This tube holds one hip drive of a wearable frame and slides in the frame's back tube to set the width. Datum: the centre of its front mouth, x rearward, y toward the wearer's middle; it runs in that plane and leaves the mouth 3° inward of x. The drive's spigot, a crowned oval of 30.1 x 10.1 mm, flat toward the wearer, with a 58 mm crown and 2.55 mm corners, enters 30 mm and takes two M4 screws from the wearer's side, 13 mm in and 9 mm either side of the centreline. The rear part slides in a crowned oval bore, 34.3 x 14.3 mm, flat toward the wearer, with a 60 mm crown and 4.65 mm corners, curved at 400 mm about x -258, y 193 from its mouth at x 122, y 70; pushed in, it ends at x 140, y 160. It draws out 30 mm, where a fixed 4 mm screw in the sleeve's wearer side must stop it; pushed in, that screw stands 43 mm from the end. The drive applies 32 N m about y. Cable plugs of 10.2 x 5.2 mm pass inside. 60,000 a year, used outdoors.

The drive's torque arrives as bending at the mouth and becomes torsion where the tube crosses the back, so I want a closed section. An extruded 6061 oval of 34 x 14 mm leaves 0.15 mm all round in the sleeve. With a 1.8 mm wall, the shear is 32,000 / (2 x 360 x 1.8) = 25 MPa, and the plugs pass the 30.4 x 10.4 mm inside.

From the mouth it runs 36 mm straight, turns 69° at 95 mm radius and joins the 400 mm arc. Both bends go the easy way, across the 14 mm. It is bent soft and then aged.

The stop slot is milled through the flat wall only, 5 mm wide and 34.5 mm long. The screw meets its end when the tube is drawn out; pushed in, it has 1 mm free, so something else must stop the tube there. Two 4.5 mm holes take the drive's screws.

The part in OpenSCAD (millimetres):

```openscad
// Arm tube. The front mouth's centre, the brief's datum, stands at x 56.16, y -193.06, z 0; the axes run as in the brief.

$fn = 96;
eps = 0.01;

HIP_Y = 191.5;
FRAME_OFFSET = 7.5;
FRAME_DEPTH = 198;
SPLAY = 3;  // the arms open toward the front
BACK_R = 400;
BACK_ANGLE = 18;
CORNER_R = 95;
OVAL_T = 14;
OVAL_W = 34;
OVAL_CROWN = 60;
OVAL_R = 4.5;
ARM_WALL = 1.8;
ARM_END = 33;
WIDTH_TRAVEL = 30;
STOP_S = 76;
STOP_SLOT_W = 5;
ARM_Z = 4.5;
NECK_END = 56;
ARM_SCREWS = [for (x = [50, 69], y = [-9, 9]) [x, y]];

// On the back's arc, in the frame's plane: x outward, y along the tube.
module station(s) {
    translate([FRAME_DEPTH - BACK_R, 0, 0])
        rotate(s / BACK_R * 180 / PI)
            translate([BACK_R, 0, 0])
                children();
}

module hip_in_frame() {
    translate([0, -HIP_Y, -FRAME_OFFSET])
        rotate(SPLAY)
            rotate([90, 0, 0])
                children();
}

// The tube's section, flat toward the wearer and crowned outside.
module oval(grow = 0) {
    half = OVAL_W / 2 - OVAL_R;
    offset(r = OVAL_R + grow, $fn = 96)
        intersection() {
            translate([OVAL_T / 2 - OVAL_CROWN, 0])
                circle(OVAL_CROWN - OVAL_R, $fn = 240);
            translate([OVAL_R - OVAL_T / 2, -half])
                square([OVAL_T, 2 * half]);
        }
}

module section() {
    difference() {
        oval();
        oval(-ARM_WALL);
    }
}

// Both run along y from the origin, with x outward.
module straight(length) {
    rotate([-90, 0, 0])
        linear_extrude(length)
            section();
}

module bend(r, angle) {
    translate([-r, 0, 0])
        rotate_extrude(angle = angle, $fn = r > 100 ? 720 : 360)
            translate([r, 0])
                section();
}

// From the drive: the first straight, the corner's angle, the second straight and the back arc's angle.
ARM_START = [NECK_END * cos(SPLAY) + ARM_Z * sin(SPLAY),
             NECK_END * sin(SPLAY) - ARM_Z * cos(SPLAY) - HIP_Y, 0];
BACK_START = [FRAME_DEPTH - BACK_R + BACK_R * cos(BACK_ANGLE), -BACK_R * sin(BACK_ANGLE), 0];
a = SPLAY;
b = 90 - BACK_ANGLE;
rest = BACK_START - ARM_START - CORNER_R * [sin(b) - sin(a), cos(a) - cos(b), 0];
first = (rest.x * sin(b) - rest.y * cos(b)) / sin(b - a);
corner = b - a;
second = (rest.y * cos(a) - rest.x * sin(a)) / sin(b - a);
back = BACK_ANGLE - ARM_END / BACK_R * 180 / PI;

module arm_tube() {
    translate(ARM_START)
        rotate(SPLAY - 90) {
            straight(first + eps);
            translate([0, first, 0])
                bend(CORNER_R, corner);
        }
    station(-BACK_R * BACK_ANGLE * PI / 180) {
        translate([0, -second - eps, 0])
            straight(second + 2 * eps);
        bend(BACK_R, back);
    }
}

STOP_RUN = WIDTH_TRAVEL / 2 * (BACK_R - OVAL_T / 2) / BACK_R;
STOP_SLOT_ENDS = [-STOP_RUN - 0.5, STOP_RUN - (STOP_SLOT_W - 4) / 2];  // its centres; the M4 screw meets the inner end only

module stop_slot() {
    station(WIDTH_TRAVEL / 2 - STOP_S)
        hull()
            for (y = STOP_SLOT_ENDS)
                translate([-OVAL_T / 2, y, 0])
                    rotate([0, 90, 0])
                        cylinder(d = STOP_SLOT_W, h = 2 * (ARM_WALL + 1), center = true);
}

difference() {
    arm_tube();
    hip_in_frame()
        for (p = ARM_SCREWS)
            if (p.x > NECK_END)
                translate([p.x, FRAME_OFFSET + p.y, ARM_Z - OVAL_T / 2])
                    cylinder(d = 4.5, h = 6, center = true);
    stop_slot();
}
```
